- This part is fixed under a timber door head and carries a magnetic lock bar.
- Datum, in mm: x both ways from mid-length, z from the bar's back, depth from the bar's rear face.
- The bar's rear face is 500 x 25, with a groove 1.3 deep along it from z 19 to 21.8.
- Four M5 bolts come through that face at x 6.15 and 244, z 13.5, and reach 5.3 beyond it.
- Grommet rims, 11 in diameter and 1.5 thick, stand on it at x 35, z 14; supply wires pass through them.
- Two magnets pull the bar along +z with 5,500 N together, 21 from its rear face.
- The frame takes 5 mm countersunk wood screws. Before final fixing, the fitter must be able to shift the part 2.5 each way along z.
- Up to 10 of thickness is free.
- Dry rooms; 20,000 a year.

The pull does two things: it slides the bar along z and tips it off the frame. A tongue takes the sliding. It is 1 mm proud and 2.5 mm high, starts at z 19 and bears about 11 MPa along the bar.

Against tipping, the plate turns about its edge at z 25, so the frame screws sit at z 7, near the edge that lifts. With a plate 6 mm thick, ten screws carry 5,500 x 27/18/10 = 0.83 kN each. At mid-height they would carry nearly half as much again.

The 6 mm also gives the M5 threads their full 5.3 mm of bolt. All countersinks face the bar, so that it lies flat over the screw heads. Two slots with 6 mm of travel let the fitter hang the plate and slide it 3 mm each way before driving the ten screws. Holes of 12 mm clear the grommets.

Tongue and plate are one 6061-T6 extrusion, sawn, drilled, slotted, tapped and anodised.

CAD program (OpenSCAD, mm):

```openscad
// Mounting plate.

$fn = 96;

LENGTH = 500;
HEIGHT = 25;
EDGE_R = 0.4;
GAP = 0.3;
LAMP_X = 35;
PORT_Z = 14;
GROMMET_D = 11;
PLATE_T = 6;
// the pull bears on the tongue's underside
TONGUE_Z = 19;
TONGUE_W = 2.5;
TONGUE_H = 1;
// 7 d apart, by the bolts and by the edge that the pull lifts
FRAME_SCREW_X = [18, 54, 164, 200, 236];
FRAME_SCREW_Z = 7;
// it is hung by two slots and slid along z until the magnets meet the iron plates on the doors
ADJUST_X = 110;
ADJUST_Z = 9.5;
ADJUST_W = 6;
ADJUST_TRAVEL = 6;
// for 5 mm wood screws and the grommets
FRAME_HOLE = 5.5;
FRAME_SINK = 10.5;
PLATE_PORT_D = GROMMET_D + 1;
CENTRE_X = GAP / 2;
BOLT_IN = 6;
BOLT_Z = 13.5;
EPS = 0.01;

// Places on either side of the middle.
function both(xs, z) = [for (side = [-1, 1], x = xs) [side * x, 0, z]];

BOLTS = both([CENTRE_X + BOLT_IN, LENGTH / 2 - BOLT_IN], BOLT_Z);
PORTS = both([LAMP_X], PORT_Z);
FRAME_SCREWS = both(FRAME_SCREW_X, FRAME_SCREW_Z);
ADJUST_SLOTS = both([ADJUST_X], ADJUST_Z);

module tongue() {
    translate([-LENGTH / 2, -TONGUE_H, TONGUE_Z])
        cube([LENGTH, 2 * TONGUE_H, TONGUE_W]);
}

module blank() {
    rotate([90, 0, 90])
        linear_extrude(LENGTH, center = true)
            offset(r = EDGE_R) offset(delta = -EDGE_R)
                square([PLATE_T, HEIGHT]);
}

// Hole along y, through the plate and the tongue.
module hole(d) {
    translate([0, -TONGUE_H - EPS, 0])
        rotate([-90, 0, 0])
            cylinder(d = d, h = TONGUE_H + PLATE_T + 2 * EPS);
}

// 90 degree countersink in the face at y = 0, down to a hole of diameter d.
module sink(d) {
    translate([0, -EPS, 0])
        rotate([-90, 0, 0])
            cylinder(r1 = FRAME_SINK / 2 + EPS, r2 = d / 2 - EPS,
                     h = (FRAME_SINK - d) / 2 + 2 * EPS);
}

// Stretches a cutter along z by the travel.
module slot() {
    hull()
        for (side = [-1, 1])
            translate([0, 0, side * ADJUST_TRAVEL / 2])
                children();
}

module plate() {
    difference() {
        union() {
            blank();
            tongue();
        }
        for (p = BOLTS) translate(p) hole(5);  // M5
        for (p = PORTS) translate(p) hole(PLATE_PORT_D);
        for (p = FRAME_SCREWS) translate(p) {
            hole(FRAME_HOLE);
            sink(FRAME_HOLE);
        }
        for (p = ADJUST_SLOTS) translate(p) {
            slot() hole(ADJUST_W);
            slot() sink(ADJUST_W);
        }
    }
}

plate();
```
